Between a robot's deck and its lift-off lid runs a visible band, flush with the 400 mm square body and its 50 mm corners. This piece is the front of it. Datum: floor under the centre; x right, y forward, z up.

- Extent: from x = 122, where a separate corner is bonded on, round the left corner to a side piece at y = 122.
- Deck below: top at z = 140. M4 screws go down through it into the lower shell at (±105, 188), (-136, 188) and (-188, 136); the holes there may be slightly out.
- Lid above: its rim rests at z = 194, and reaches from 184 to 195 mm from the centrelines.
- Lid's socket: 23 mm wide and 3 mm deep at (-172, 172), with a 6 x 3 mm magnet above it. The other corners have 19 mm sockets.
- The lid must come off without tools. Ten robots a year.

A 3 mm wall alone would begin at 197 mm and miss the lid's rim, which ends at 195 mm. The wall therefore carries a ledge, 8 mm wide from the outside, which gives the rim 3 mm to rest on. A 45° slope under the ledge lets it print without support.

PETG is printed upright on the band's 20 mm bottom flange, turned 45° so that the 322 mm length lies across the bed. Then it's painted.

The flange's screw holes are 4.8 mm for M4, because a print this long shrinks by an amount that varies.

A 22 mm stud in the left corner rises 3 mm into the lid's socket with 0.5 mm of play all round, and holds a magnet in its top. It won't enter a 19 mm socket, so the lid goes on only one way. A web ties it to the wall.

CAD program (CadQuery, mm):

```python
"""Front band. It is built on the brief's datum, then turned 45° anticlockwise about z, as it lies on the printer's bed."""

import math
import cadquery as cq

HALF = 200  # half the side of the body
CORNER_R = 50
BAND_Z = 140
BAND_TOP = 194
LID_TOP = 214
SEAM = 122  # from the middle of a face to its seams
BAND_EDGE = 2
WALL = 3
FLANGE_W, FLANGE_MITRE = 20, 8  # inward flanges of shells and band
BAND_FLANGE_T = 3
LEDGE_W, LEDGE_T = 8, 3  # carries the lid
FIXING = 188  # line of the shell screws
TOP_FIXINGS = (105, 136)
BAND_HOLE = 4.8  # M4, ISO 273 coarse, in band and deck: takes up the shrinkage of the long printed pieces
STUD_AT = 172
STUD_D = 18
STUD_RISE = 3
KEY_STUD_D = 22  # the front left stud is thicker, so the lid goes on one way only
MAGNET_D, MAGNET_H = 6, 3  # about 7 N a pair: one edge of the lid lifts with 20 N
BED_TURN = 45  # lays the finished piece across the printer's bed
LEAD_IN = 0.5


def four(x, y):
    return [(i * x, j * y) for j in (1, -1) for i in (1, -1)]


def plan(half, z, height):
    """The body's outline, or one that runs parallel inside it, extruded upwards from z."""
    return (
        cq.Workplane("XY", origin=(0, 0, z))
        .rect(2 * half, 2 * half)
        .extrude(height)
        .edges("|Z")
        .fillet(CORNER_R - HALF + half)
    )


def blind(points, z, d, depth):
    return cq.Workplane("XY", origin=(0, 0, z)).pushPoints(points).circle(d / 2).extrude(-depth)


TOP_SCREWS = [p for along in TOP_FIXINGS for p in four(along, FIXING) + four(FIXING, along)]
STUDS = {(STUD_AT, STUD_AT): STUD_D, (-STUD_AT, STUD_AT): KEY_STUD_D, (-STUD_AT, -STUD_AT): STUD_D, (STUD_AT, -STUD_AT): STUD_D}


def band_ring():
    """The band in one: wall, screw flange, a ledge for the lid, and a stud with a magnet in each corner."""
    floor = BAND_Z + BAND_FLANGE_T
    room_h = BAND_TOP - LEDGE_T - floor
    room = (
        plan(HALF - WALL, floor, room_h)
        .faces(">Z")
        .edges()
        .chamfer(LEDGE_W - WALL)
        .union(plan(HALF - LEDGE_W, BAND_TOP - LEDGE_T, LEDGE_T))
        .union(plan(HALF - FLANGE_W, BAND_Z, BAND_FLANGE_T))
    )
    ring = (
        plan(HALF, BAND_Z, BAND_TOP - BAND_Z)
        .faces(">Z")
        .edges()
        .chamfer(BAND_EDGE)
        .faces("<Z")
        .edges()
        .chamfer(BAND_EDGE / 2)
        .cut(room)
    )
    webs = (
        cq.Workplane("XY", origin=(0, 0, floor))
        .polarArray(math.hypot(STUD_AT, STUD_AT) + STUD_D / 2, 45, 360, 4)
        .box(STUD_D - 1, WALL, room_h, centered=(True, True, False))
    )
    ring = ring.union(webs)
    for (x, y), d in STUDS.items():
        stud = (
            cq.Workplane("XY", origin=(x, y, BAND_Z))
            .circle(d / 2)
            .extrude(BAND_TOP + STUD_RISE - BAND_Z)
            .faces(">Z")
            .edges()
            .chamfer(2 * LEAD_IN)
        )
        ring = ring.union(stud)
    return (
        ring
        .cut(blind(list(STUDS), BAND_TOP + STUD_RISE, MAGNET_D + 0.2, MAGNET_H))
        .cut(blind(TOP_SCREWS, floor, BAND_HOLE, BAND_FLANGE_T))
    )


whole = band_ring()

run = cq.Workplane("XY").box(SEAM + HALF, HALF - SEAM, LID_TOP, centered=False).translate((-HALF, SEAM, 0))
mitre = (
    cq.Workplane("XY")
    .rect(FLANGE_MITRE, FLANGE_MITRE)
    .extrude(LID_TOP)
    .rotate((0, 0, 0), (0, 0, 1), 45)
    .translate((SEAM, HALF - FLANGE_W, 0))
)
piece = whole.intersect(run).cut(mitre)

result = piece.rotate((0, 0, 0), (0, 0, 1), BED_TURN)
```
